- Anchors a robot's cable harness where it arrives at the elbow, so that the loop's movement doesn't pull on the plugs.
- The harness is 35 mm thick and runs square toward a flat pad on the elbow.
- Pad: 62 x 24 mm, its middle 47.5 mm above the harness axis, with two M6 threads 40 mm apart, 18 deep.
- A clamp saddle presses the harness against the bracket, 78 mm out from the pad. It needs a flat face 17.5 mm above the harness axis, 76 x 20 mm, and two M6 threads 58 mm apart.
- Load: 150 N in any direction at the clamp, when someone pulls the loop.
- Welding spatter; fitters' hands. 200 a year.

One bend does the job: a foot on the elbow's pad and a leg that reaches out over the harness. It is laser-cut from 5 mm S235, folded, tapped, tumbled and painted.

The leg is 76 mm wide, as wide as the clamp, and 90 mm long, which carries the saddle's 20 mm with 2 mm to spare. The clamp's M6 threads go straight into the 5 mm plate, so no nuts are needed behind it. The foot is 42 mm long, with its two 6.6 mm holes 30 mm from the corner.

The harness axis lies 78 mm out and 47.5 mm below the foot's screws, so 150 N in the worst direction has a lever of 91 mm and gives 13.7 N m. The weakest section is the foot at its holes: 62.8 mm wide and 5 thick, 262 mm³, so 52 MPa, far below the steel's 235. Tumbling breaks the cut edges beside the harness.

CAD program (build123d, mm):

```python
"""Harness bracket. The elbow's pad is the plane z = 0, and z points out of it. The brief's "above" is -y here, and the harness axis lies at x = 0, y = 17.5."""

from collections import namedtuple
from build123d import *

def grid(us, vs):
    return [(u, v) for u in us for v in vs]


def moved(spots, by):
    return [(u + by[0], v + by[1]) for u, v in spots]


def both(size, about=0):
    return about - size, about + size


CENTRE = [(0, 0)]
PITCH = {3: 0.5, 4: 0.7, 5: 0.8, 6: 1, 8: 1.25, 10: 1.5, 12: 1.75, 16: 2, 20: 2.5}
CLEAR = {3: 3.4, 4: 4.5, 5: 5.5, 6: 6.6, 8: 9, 10: 11, 12: 13.5, 16: 18}
LEAD_IN = 0.5
Folded = namedtuple("Folded", "foot leg t width foot_holes leg_holes", defaults=[(), ()])
CLAMP_SPOTS = grid(both(29), [0])
ANCHOR_OUT = 78
ANCHOR_SCREWS = grid(both(20), [30])
HARNESS_BRACKET = Folded(42, ANCHOR_OUT + 12, 5, 76, [(CLEAR[6], ANCHOR_SCREWS)])
Cut = namedtuple("Cut", "kind side at d depth spots pitch", defaults=[0])


def on(side, at, spots=CENTRE):
    """A place for each spot on a face, with z pointing out of it."""
    axis, way = "XYZ".index(side[1]), int(side[0] + "1")
    out = tuple(way * (k == axis) for k in range(3))
    return [Plane((*spot[:axis], at, *spot[axis:]), x_dir=(0, 1, 0) if axis == 0 else (1, 0, 0), z_dir=out).location for spot in spots]


def counterbored(side, at, d, depth, spots=CENTRE):
    return Cut("counterbore", side, at, d, depth, spots)


def tapped(side, at, m, depth, spots=CENTRE, through=False, fine=0):
    pitch = fine or PITCH[m]
    return Cut("tap", side, at, m, depth + 2.5 * pitch * through, spots, pitch)


def pilot(cut):
    """Diameter and depth of the drill that goes first."""
    if cut.kind == "tap":
        return round(cut.d - cut.pitch + 0.01, 1), cut.depth + 2 * cut.pitch
    return (round(cut.d - 0.2, 1), cut.depth + 0.5) if cut.kind == "ream" else (cut.d, cut.depth)


def turned(profile):
    """The solid of a profile of (radius, z) about z."""
    return Solid.revolve(Face(Wire.make_polygon([(r, 0, z) for r, z in profile])), 360, Axis.Z)


def swept_by(cut):
    """The room that a feature takes out of its piece, at one spot."""
    if isinstance(cut.d, tuple):
        return Solid.make_box(*cut.d, cut.depth, Plane((-cut.d[0] / 2, -cut.d[1] / 2, 0)))
    r, (drill, deep) = cut.d / 2, pilot(cut)
    point = [(drill / 2, -deep), (0, -deep - 0.3 * drill)]
    shapes = {"face": [(r, 0), (r, cut.depth), (0, cut.depth)], "drill": [(r, 0), *point],
              "seat": [(r + LEAD_IN, 0), (r, -LEAD_IN), (r, -cut.depth), (0, -cut.depth)],
              "tap": [(r, 0), (r, -cut.depth), (drill / 2, -cut.depth), *point]}
    shapes["ream"] = shapes["tap"]
    return turned([(0, 0), *shapes.get(cut.kind, [(r, 0), (r, -cut.depth), (0, -cut.depth)])])


def machine(cuts):
    """Takes the features out of the part that is being built."""
    for cut in cuts:
        tool = swept_by(cut)
        add([place * tool for place in on(cut.side, cut.at, cut.spots)], mode=Mode.SUBTRACT, clean=False)


def bent(corners, thickness, width):
    """Sheet along a line of (y, z) corners on its outside, bent to an inner radius of one thickness."""
    with BuildPart() as piece:
        with BuildSketch(Plane.YZ):
            with BuildLine():
                FilletPolyline(*corners, radius=2 * thickness)
                offset(amount=thickness, side=Side.LEFT, kind=Kind.ARC)
            make_face()
        extrude(amount=width / 2, both=True)
    return piece.part


def on_foot(spots):
    return [(x, -y) for x, y in spots]


HARNESS_BRACKET_CUTS = [tapped("+Y", 0, 6, HARNESS_BRACKET.t, moved(CLAMP_SPOTS, (0, ANCHOR_OUT)), through=True)]
strip = HARNESS_BRACKET
cuts = HARNESS_BRACKET_CUTS

with BuildPart() as piece:
    add(bent([(-strip.foot, 0), (0, 0), (0, strip.leg)], strip.t, strip.width))
    machine([counterbored("+Z", strip.t, d, strip.t, on_foot(spots)) for d, spots in strip.foot_holes])
    machine([counterbored("+Y", 0, d, strip.t, spots) for d, spots in strip.leg_holes])
    machine(cuts)

result = piece.part
```
